- Spans two landing legs of a drone and carries the root of a folding spray boom.
- Datum: midway between the legs, at the lower row of leg clamps.
- Clamps: M3 screws 58 and 86 mm either side, at heights 0 and 44 mm.
- Boom bracket: two M4 screws 11 mm to one side, at heights 10 and 30 mm.
- A 6 mm hose in a rubber grommet passes through on the same side, 32 mm out and 5 mm up. The grommet needs a 10 mm hole in a 3 mm panel.
- The boom twists the plate with 2 N m at the bracket, and with 10 N m in a 5 g landing, about 6 N m of it toward the nearer leg.
- Crop spray, sun and rain.
- 800 needed each year.

A hard landing sets the load. The larger share of its twist, 6 N m, in a section about 80 mm high and 3 mm thick gives 3 x 6,000 / (80 x 9) = 25 MPa. Phenolic laminate is strong enough, light, and doesn't corrode in spray. Its 3 mm also suits the grommet.

The plate is flat, so I rout it from sheet. It is 184 mm wide and 90 mm high at most, with sloping edges and 4 mm outside corners.

Bracket and hose need holes on one side only, but I repeat them on the other. The plate is then the same either way round and can't be fitted back to front.

Clamp holes are 3.4 mm and bracket holes 4.5 mm. Three further small holes on each side hold nothing and can be left out.

The model, in CadQuery:

```python
"""Boom plate, drawn flat: x runs from leg to leg and y up the legs. The brief's datum is at x = 0, y = 134."""

import cadquery as cq

CLEAR = {3: 3.4, 4: 4.5, 5: 5.5}
LEG_Y = 72
LEG_CLAMP_SCREW = 14
SIDE_PLATE = 3
BOOM_CLAMP_S = (134, 178)
BOOM_PLATE = ((34, 110), (70, 120), (92, 126), (92, 188), (66, 192), (48, 200))
BOOM_PLATE_HOLES = ((41, 160, 5), (42, 128, 3.4), (52, 150, 3.4))
HOSE_HOLE = (32, 139, 10)
BOOM_S = 160
BOOM_Y = 11
BRACKET_SCREWS = (4, -16)

CLAMP_SCREW_Y = [y + s * LEG_CLAMP_SCREW for y in (LEG_Y, -LEG_Y) for s in (1, -1)]

plate = (
    cq.Workplane("XY")
    .polyline([*BOOM_PLATE, *[(-y, s) for y, s in BOOM_PLATE[::-1]]])
    .close()
    .extrude(SIDE_PLATE)
    .edges("|Z")
    .fillet(4)
)

plate = (
    plate.faces(">Z")
    .workplane(origin=(0, 0, SIDE_PLATE))
    .pushPoints([(y, s) for y in CLAMP_SCREW_Y for s in BOOM_CLAMP_S])
    .hole(CLEAR[3])
    .pushPoints([(y, BOOM_S + z) for y in (BOOM_Y, -BOOM_Y) for z in BRACKET_SCREWS])
    .hole(CLEAR[4])
)
for y, s, d in (*BOOM_PLATE_HOLES, HOSE_HOLE):
    plate = plate.pushPoints([(y, s), (-y, s)]).hole(d)

result = plate
```
